- One gear drives both jaws of a gripper, through a rack on either side. It turns 239 degrees back and forth.
- Datum: its axis; z = 0 is the underside of the jaw base.
- Racks: module 1, 20 degrees, pitch lines at x = ±9, teeth from z = 6.6 to 13.3. They are already in place when the gear comes down from above.
- Drive shaft from above: 10 mm with a flat 4 mm from the axis, ending at z = 7.4.
- Below: a plain bush, 10 mm bore, z = 0.8 to 5.8. It should bear only when one jaw takes more load than the other.
- A hand key must be able to turn the gear from below when power is off.
- Peak torque 9.1 N m, normally shared by the racks; in a jam one rack takes all of it. When both fingers strike at full speed it is about 23.
- Room: 20.6 mm across up to z = 15.6, then a 19 mm opening.
- Greased, with some dust. 500 a year.

Pitch lines 9 mm from the axis at module 1 give 18 teeth, just enough to avoid undercut at 20 degrees. In a jam one rack takes 9.1 / 0.009 = 1,010 N. Over about 6 mm of contact that is 1,010 / (6 × 1 × 0.31) = 540 MPa at the root, twice the stress of a shared load. A strike of 23 N m on both racks brings about 690 MPa, so I choose case-hardened 16MnCr5.

The blank is turned and then hobbed. The hub is 15 mm and the journal 9.9, both under the 15.5 mm root circle, so the hob runs out freely at both ends. The lower tooth ends are countersunk to points, so the gear finds its way between the racks.

A D-shaped seat 9.3 mm deep takes the shaft, with 2.7 mm of metal between bore and tooth root. The journal has 0.05 mm of play all round in its bush, so it floats until the load is uneven. A broached socket in it takes a 5 mm hexagon key and leaves 2 mm of wall at the corners.

CAD program (CadQuery, mm):

```python
"""Pinion. Here z = 0 is the lower end of the teeth, which sits 6.2 mm above the underside of the jaw base."""

import math
import cadquery as cq

LEAD_IN = 0.4
GLUE_PLAY = 0.04
MODULE, TEETH, PRESSURE_ANGLE, BACKLASH = 1, 18, 20, 0.06
PITCH_R = MODULE * TEETH / 2
POINT_D, POINT_R = 2.8, PITCH_R + 0.6  # a countersink at each gap points the ends of the teeth that slide into mesh
BUSH = (10, 12, 5)
PINION_FACE = 8.5
PINION_L = 10.5
PINION_HUB_D = 15
PINION_WEB = 1.2
SEAT_CORNER = 1.5
PILOT_D, PILOT_L = BUSH[0] - 0.1, 6  # the journal floats in its bush, and bears only when one jaw takes more load than the other
RELEASE_KEY, KEY_PLAY = 5, 0.1  # socket in the journal for an ISO 2936 hexagon key, which opens the jaws without power
OUTPUT_D = 10
OUTPUT_FLAT = 4


def on_circle(pcd, count, start):
    """Evenly spaced points on a pitch circle."""
    turns = [math.radians(start + 360 * k / count) for k in range(count)]
    return [(pcd / 2 * math.cos(a), pcd / 2 * math.sin(a)) for a in turns]


PINION_POINTS = on_circle(2 * POINT_R, TEETH, 180 / TEETH)


def d_section(d, flat, radius=0):
    """A circle with one flat, so far from its centre."""
    outline = cq.Sketch().circle(d / 2).push([(flat + d / 2, 0)]).rect(d, d, mode="s").reset()
    if radius:
        outline = outline.vertices(">X").fillet(radius).reset()
    return outline


def flank(side):
    """Points on an involute flank of the pinion's tooth that lies along x."""
    pressure = math.radians(PRESSURE_ANGLE)
    base_r, points = PITCH_R * math.cos(pressure), []
    at_base = (math.pi * MODULE / 2 - BACKLASH) / (2 * PITCH_R) + math.tan(pressure) - pressure
    for k in range(6):
        r = base_r + (PITCH_R + MODULE - base_r) * (k / 5) ** 2
        roll = math.acos(min(1, base_r / r))
        angle = side * (at_base - math.tan(roll) + roll)
        points.append((r * math.cos(angle), r * math.sin(angle)))
    return points


def shaft_seat():
    return d_section(OUTPUT_D + 2 * GLUE_PLAY, OUTPUT_FLAT + GLUE_PLAY, SEAT_CORNER)


def make_pinion():
    left, right = flank(1), flank(-1)
    tooth = (
        cq.Workplane("XY")
        .moveTo(left[0][0] / 2, left[0][1] / 2)
        .lineTo(right[0][0] / 2, right[0][1] / 2)
        .lineTo(*right[0])
        .spline(right[1:], includeCurrent=True)
        .threePointArc((PITCH_R + MODULE, 0), left[-1])
        .spline(left[-2::-1], includeCurrent=True)
        .close()
        .extrude(PINION_FACE)
        .val()
    )
    teeth = cq.Workplane("XY").polarArray(0, 0, 360, TEETH).eachpoint(lambda loc: tooth.moved(loc), True)
    hub = cq.Workplane("XY").circle(PINION_HUB_D / 2).extrude(PINION_L).faces(">Z").edges().chamfer(LEAD_IN)
    pilot = cq.Workplane("XY").circle(PILOT_D / 2).extrude(-PILOT_L).faces("<Z").edges().chamfer(LEAD_IN)
    point = cq.Solid.makeCone(POINT_D / 2, 0, POINT_D / 2)
    pinion = (
        cq.Workplane("XY")
        .circle(PITCH_R - 1.25 * MODULE)
        .extrude(PINION_FACE)
        .union(teeth)
        .union(hub)
        .union(pilot)
        .pushPoints(PINION_POINTS)
        .cutEach(lambda loc: point.moved(loc), True)
    )
    # Seat for the drive shaft, and the socket for the key
    seat = cq.Workplane("XY", origin=(0, 0, PINION_WEB)).placeSketch(shaft_seat()).extrude(PINION_L)
    socket = key_socket(RELEASE_KEY + KEY_PLAY, -PILOT_L).extrude(PILOT_L + PINION_WEB)
    return (
        pinion.cut(seat)
        .faces(">Z")
        .workplane(origin=(0, 0, 0))
        .cskHole(2 * OUTPUT_FLAT, OUTPUT_D + 2 * LEAD_IN, 90, PINION_L / 2)
        .cut(socket)
    )


def key_socket(key, z):
    return cq.Workplane("XY", origin=(0, 0, z)).polygon(6, key / math.cos(math.pi / 6))


result = make_pinion()
```
